Under each of two open mains supplies in a console server, something must keep live solder tails from the steel floor 5 mm below, so 8,000 are needed a year. The supply measures 50.8 by 101.6 mm and stands on four metal barrels of 5.4 mm, at 44.45 by 95.25 mm about its centre; the protection should extend at least 4 mm beyond the supply on every side. Up to 6 W also flows down through a soft pad of 36 by 80 mm that presses on this part, and the floor is free over 80 by 130 mm.

The part must block mains voltage yet let heat through, so it is a thin sheet: 0.5 mm flame-retardant polycarbonate film. At 0.2 W/mK it adds 0.0005 / (0.2 × 0.036 × 0.08) = 0.9 K per watt under the pad, about 5 K at 6 W.

At 62 × 112 mm it reaches past the supply by 5.6 mm at the sides and 5.2 mm at the ends, more than the 4 mm asked.

Four 6.4 mm holes drop over the barrels with 0.5 mm all round, so it can be laid by hand. Adhesive backing holds it flat without further fasteners.

A steel-rule die cuts the outline and holes in one stroke. The 3 mm corners and the 5 mm or more of film outside each hole suit that tool and don't tear in handling.

CAD program (OpenSCAD, mm):

```openscad
// Insulator.

$fn = 96;

standoff_d = 5.4;
psu_holes = [44.45, 95.25];
film = [62, 112, 0.5];  // adhesive-backed
film_hole = standoff_d + 1;
film_corner = 3;

eps = 0.01;

module film() {
    difference() {
        linear_extrude(film[2])
            offset(r = film_corner)
                square([film[0] - 2 * film_corner, film[1] - 2 * film_corner], center = true);

        for (x = [-1, 1], y = [-1, 1])
            translate([x * psu_holes[0] / 2, y * psu_holes[1] / 2, -eps])
                cylinder(d = film_hole, h = film[2] + 2 * eps);
    }
}

film();
```
